- A 50 mm cable conduit leaves a robot's cast column through a 72 mm hole, held in a rubber bush flush with the outside. This part keeps the bush from being pulled out and screens the column's rear corner beside it.
- Datum: the hole's axis, on the flat outer face of the column's wall; x forward, y up.
- Fixing points: two M8 threads at x = 50, y = ±55 mm.
- The column's rear corner lies up to about 110 mm behind the hole. Screen it from 25 mm below to 75 mm above the axis, and for 100 mm round the back, without touching the casting.
- Loads: tugs of the moving conduit; an occasional knock.
- Spray and scale. Cables lie close by, so no sharp edges.
- 600 needed each year.

A flat face holds the bush and a bent leg screens the corner, so one piece of 3 mm S235 sheet is enough. It is laser-cut, bent once, tumbled to take off the edges, and painted black.

The hole in the face is 62 mm. It overlaps the 72 mm bush by 5 mm all round, yet leaves 6 mm round the conduit, which can move without rubbing on steel.

Both screws are on the front side, where the wall is flat and free. The face is 160 mm high there, which leaves about 20 mm between each 9 mm hole and the upper or lower edge.

The leg stands 160 mm behind the hole, well clear of the casting's corner, and reaches 107 mm back from the wall's face. It spans from 30 mm below to 80 mm above the axis. The face's lower rear corner is cut off at a slant down to the main height.

The model, in FreeCAD:

```python
"""Cable guard."""

import math
import FreeCAD as App
import Part
from FreeCAD import Vector

BACK = Vector(-1, 0, 0)
RIGHT = Vector(0, -1, 0)
DOWN = Vector(0, 0, -1)
CLEARANCE = {3: 3.4, 4: 4.5, 6: 6.6, 8: 9, 10: 11, 12: 13.5, 14: 15.5, 16: 17.5, 24: 25}

BUSH_D = 72
GUARD_T, GUARD_BACK, GUARD_LEG = 3, 160, 110
GUARD_BOLT_SIZE = 8
GUARD_BOLTS = [(50, -55), (50, 55)]


def outline(corners):
    """A closed wire through corners (u, v), or (u, v, radius) where they are rounded."""
    points, runs = [Vector(c[0], c[1], 0) for c in corners], []
    for k, (corner, p) in enumerate(zip(corners, points)):
        if len(corner) < 3:
            runs.append([p])
            continue
        a = (points[k - 1] - p).normalize()
        b = (points[(k + 1) % len(points)] - p).normalize()
        half = a.getAngle(b) / 2
        leg, sag = corner[2] / math.tan(half), corner[2] / math.sin(half) - corner[2]
        runs.append([p + a * leg, p + (a + b).normalize() * sag, p + b * leg])
    edges = []
    for run, after in zip(runs, runs[1:] + runs[:1]):
        if len(run) == 3:
            edges.append(Part.Arc(*run).toShape())
        if (after[0] - run[-1]).Length > 1e-6:
            edges.append(Part.LineSegment(run[-1], after[0]).toShape())
    return Part.Wire(edges)


def angle_section(foot, height, t):
    """A sheet bent square with an inner radius of one thickness; its outer corner is the origin."""
    return [(-foot, 0), (0, 0, 2 * t), (0, height), (-t, height), (-t, t, t), (-foot, t)]


def drill(x, y, d):
    """A cutter through the sheet."""
    return Part.makeCylinder(d / 2, GUARD_T + 2, Vector(x, y, -1))


GUARD_FACE = [(-GUARD_BACK + 20, -30), (-105, -80, 8), (68, -80, 8), (68, 80, 8), (-GUARD_BACK + 20, 80)]

plate = Part.Face(outline(GUARD_FACE)).extrude(Vector(0, 0, GUARD_T))

section = Part.Face(outline(angle_section(20, GUARD_LEG, GUARD_T)))
section.Placement = App.Placement(Vector(-GUARD_BACK, 80, GUARD_T), App.Rotation(BACK, DOWN, RIGHT, "XYZ"))
angle = section.extrude(RIGHT * 110)

guard = plate.fuse(angle).removeSplitter()
holes = [drill(x, y, CLEARANCE[GUARD_BOLT_SIZE]) for x, y in GUARD_BOLTS]
holes.append(drill(0, 0, BUSH_D - 10))
guard = guard.cut(holes).removeSplitter()

result = guard
Part.show(result)
```
